- Joins a swivel caster to the base frame of a 100 kg machine that is rolled from place to place.
- Above: a frame member of 304 tube, laid flat, 50 wide with a 2 mm wall. The pad's outer edge must be flush with the tube's outer side; inward it may overhang.
- Below: the caster's steel plate, 60 x 60 x 2.5, with four holes for M6 on a 45 mm square. It is flush with the tube's outer side too. Casters are changed from below.
- On an uneven floor two diagonal wheels may carry everything: 100 × 9.81 / 2 = 490 N each. The wheel's axle trails the swivel by 22 mm.
- Wet cleaning of the floor.
- 800 pieces a year.

A caster bolted straight to the tube would hang on two turns of M6 thread in a 2 mm wall, and not all of its holes would meet the tube. A pad welded under the tube solves both.

It is 304 like the tube, laser-cut to 60 x 60 mm to back the whole caster plate. Flush outside, it overhangs the tube by 10 mm inside.

The thickness of 8 mm follows from the bolts. An M6 x 10 passes the 2.5 mm caster plate and has 7.5 mm of thread in the pad, so it ends 0.5 mm short of the tube and draws up tight.

The four holes on the 45 mm square are drilled and tapped through. The trailing wheel puts 490 × 22 = 10.8 N m on them, or about 120 N on each bolt of a pair.

The part in FreeCAD (millimetres):

```python
"""Caster pad."""

import FreeCAD as App
import Part
from FreeCAD import Vector

PAD_W, PAD_T, CASTER_HOLES = 60, 8, 45
SIDES = (-1, 1)

pad = Part.makeBox(PAD_W, PAD_W, PAD_T, Vector(-PAD_W / 2, -PAD_W / 2, 0))
corners = [e for e in pad.Edges if abs(e.CenterOfMass.z - PAD_T / 2) < 1e-6]
pad = pad.makeFillet(4, corners)

holes = [
    Part.makeCylinder(6 / 2, PAD_T, Vector(a * CASTER_HOLES / 2, b * CASTER_HOLES / 2, 0))
    for a in SIDES
    for b in SIDES
]

result = pad.cut(holes)
Part.show(result)
```
